With its power off, a motor's brake must hold 8 N·m through one disc, squeezed from both sides with 438 N between two ground steel plates. One plate has a 37 mm bore and the other a 46 mm bore, and three posts around them leave a 68.5 mm circle free. The disc rides on a steel hub with 15 straight-sided splines, 31 mm at the root and 36 mm over the tips, 4 mm wide at the foot and 2.8 mm at the top, and must slide on them. Three of the splines are 0.6 mm thinner on one flank, where a leaf spring presses on the disc with 2.3 N to take up its play. Between the plates there is 4.15 mm when the brake is open, and 0.15 mm of that has to stay free. It turns at up to 4,000 rpm, dry, at up to 130 °C. The maker needs 6,000 a year and wants no shims.

I make the whole disc of friction material, so there is no lining to bond to a carrier. It is brake lining bonded with bakelite, pressed hot; both sides are then faced to 4 mm, because that thickness sets the free gap, and the splines are broached.

The disc is 67 mm across, 0.75 mm inside the posts. Both faces are relieved by 0.3 mm within 50 mm, so they bear only far out and at the same radius, 29.4 mm on average. With friction of 0.35 that gives 2 × 0.35 × 438 × 0.0294 = 9.0 N·m; the friction itself is to be tested. The pressure is only 0.3 MPa, which is kind to wear.

The splines have 0.08 mm of play across the teeth and 0.2 mm at tip and root, so the disc is driven by its flanks alone. The three leaf springs hold it to one side of that play, and with friction of 0.3 on both flanks they resist its sliding with 2 × 3 × 2.3 × 0.3 = 4 N. That is little against 438 N, but in the open brake the disc may stay on a plate and rub with up to those 4 N, a drag of 0.35 × 4 × 0.0294 = 0.04 N·m. In one direction of turning only the twelve full splines drive: at 9 N·m, shared evenly, each carries 45 N on about 6 mm², which is 7.5 MPa. A chamfer on both sides helps it on to the hub, and it fits either way round.

CAD program (CadQuery, mm):

```python
"""Friction disc."""

import math
import cadquery as cq

DISC_D = 67
DISC_T = 4
DISC_RELIEF = (50, 0.3)
SPLINES, SPLINE_ROOT_D, SPLINE_TIP_D, SPLINE_FOOT_W, SPLINE_TOP_W, SPLINE_PLAY, SPLINE_ROOM = 15, 31, 36, 4, 2.8, 0.08, 0.2
FLANK = math.degrees(math.atan((SPLINE_FOOT_W - SPLINE_TOP_W) / (SPLINE_TIP_D - SPLINE_ROOT_D)))


def slope(height, angle):
    return height * math.tan(math.radians(angle))


def spline_outline(play=0.0, room=0.0):
    """The hub's teeth, or with play across them and room at tip and root the disc's."""
    root, tip = SPLINE_ROOT_D / 2 + room, SPLINE_TIP_D / 2 + room
    foot, top = ((width + play) / 2 - slope(room, FLANK) for width in (SPLINE_FOOT_W, SPLINE_TOP_W))
    points = []
    for k in range(SPLINES):
        a = math.radians(360 / SPLINES * k)
        for x, y in ((root, -foot), (tip, -top), (tip, top), (root, foot)):
            points.append((x * math.cos(a) - y * math.sin(a), x * math.sin(a) + y * math.cos(a)))
    return points


def disc_section():
    """The disc (r, z), alike on both sides: friction ring, relief, and a lead-in to the splines."""
    (relief_d, relief), bore = DISC_RELIEF, SPLINE_ROOT_D / 2
    side = [(DISC_D / 2, 0), (relief_d / 2 + relief, 0), (relief_d / 2, relief), (bore + 0.8, relief), (bore, relief + 0.8)]
    return side + [(r, DISC_T - z) for r, z in side[::-1]]


splines = (
    cq.Workplane("XY")
    .polyline(spline_outline(SPLINE_PLAY, SPLINE_ROOM)).close()
    .extrude(DISC_T)
    .edges("|Z").fillet(0.4)
)

disc = (
    cq.Workplane("XZ")
    .polyline(disc_section()).close()
    .revolve(360, (0, 0, 0), (0, 1, 0))
    .cut(splines)
)

result = disc
```
